The top plate of a welding positioner's tilting cradle carries the table's spindle and its gearmotor, whose gears mesh at 120 mm centres. In mm rightward and rearward from the spindle axis, it joins walls with inner faces at y = ±95 and stands on end plates whose outer faces, at x = -129 and 181, are machined once these parts are joined; it takes a spindle housing with a 106 mm body and a 138 mm rim on top, held by M6 screws on a 122 mm circle at 45 degrees, and from below a gearmotor at (120, 0) with a 34 mm spigot, a 38 mm shaft and M6 screws at x = 83 and 157, y = -69 and 21. A gear guard needs M4 threads at (155.5, ±34) and (-107.7, 28.9). Level, 100 kg rests on the spindle; upright, work and table overturn it with 127 N m. 300 a year, in workshop dust.

Spindle and motor must keep their 120 mm spacing, or the gears bind or rattle. Welding pulls a plate out of shape, so the deck is laser-cut from 10 mm S235, welded into the cradle, and only then bored for both seats and tapped, in one set-up.

The 106 mm hole leaves 42 mm of plate to the front and rear, and 50 mm toward the motor's 34 mm hole. Upright, the two spindle screws farthest from the rim's tipping edge share the overturning moment: 127 / 0.112 / 2 = 0.57 kN each. All screws thread straight into the plate, which saves nuts where the gears and motor leave little access.

The thickness also suits the gearmotor, as it leaves 28 mm of the 38 mm shaft above the deck for a pinion. The deck is 308 mm long and stops 1 mm short of each end plate's outer face, so a cutter can face the ends without touching it.

The part in CadQuery (millimetres):

```python
"""Deck."""

from math import cos, radians, sin
import cadquery as cq

EDGE_R = 0.5


def polar(r, angle, centre=(0, 0)):
    return centre[0] + r * cos(radians(angle)), centre[1] + r * sin(radians(angle))


def bolt_circle(d, count, start=0, centre=(0, 0)):
    return [polar(d / 2, start + i * 360 / count, centre) for i in range(count)]


LEFT = -128
RIGHT = 180
CRADLE_W = 210
DECK_T = 10
CRADLE_L = RIGHT - LEFT
CRADLE_MID = (LEFT + RIGHT) / 2
DECK_W = CRADLE_W - 2 * DECK_T
MODULE = 2
GEAR_TEETH = 98
PINION_TEETH = 22
HOUSING_D = 106
HOUSING_SCREWS = bolt_circle(122, 4, 45)
MOTOR_X = MODULE * (GEAR_TEETH + PINION_TEETH) / 2
GEARHEAD_Y = -24
MOTOR_SPIGOT = 34
MOTOR_SCREWS = [(x, GEARHEAD_Y + y) for x in (-37, 37) for y in (-45, 45)]
GUARD_R = 103.5
GUARD_END = 147.5
TAB_HOLE = 8
GUARD_SCREWS = [
    (GUARD_END + TAB_HOLE, -34),
    (GUARD_END + TAB_HOLE, 34),
    polar(GUARD_R + TAB_HOLE, 165),
]

deck = (
    cq.Workplane("XY", origin=(CRADLE_MID, 0, -DECK_T))
    .box(CRADLE_L, DECK_W, DECK_T, centered=(True, True, False))
    .edges("|Y")
    .fillet(EDGE_R)
    .faces(">Z")
    .workplane(origin=(0, 0, 0))
    .pushPoints([(0, 0)])
    .hole(HOUSING_D)
    .pushPoints([(MOTOR_X, 0)])
    .hole(MOTOR_SPIGOT)
    .pushPoints(HOUSING_SCREWS + [(MOTOR_X + x, y) for x, y in MOTOR_SCREWS])
    .hole(6)
    .pushPoints(GUARD_SCREWS)
    .hole(4)
)

result = deck
```
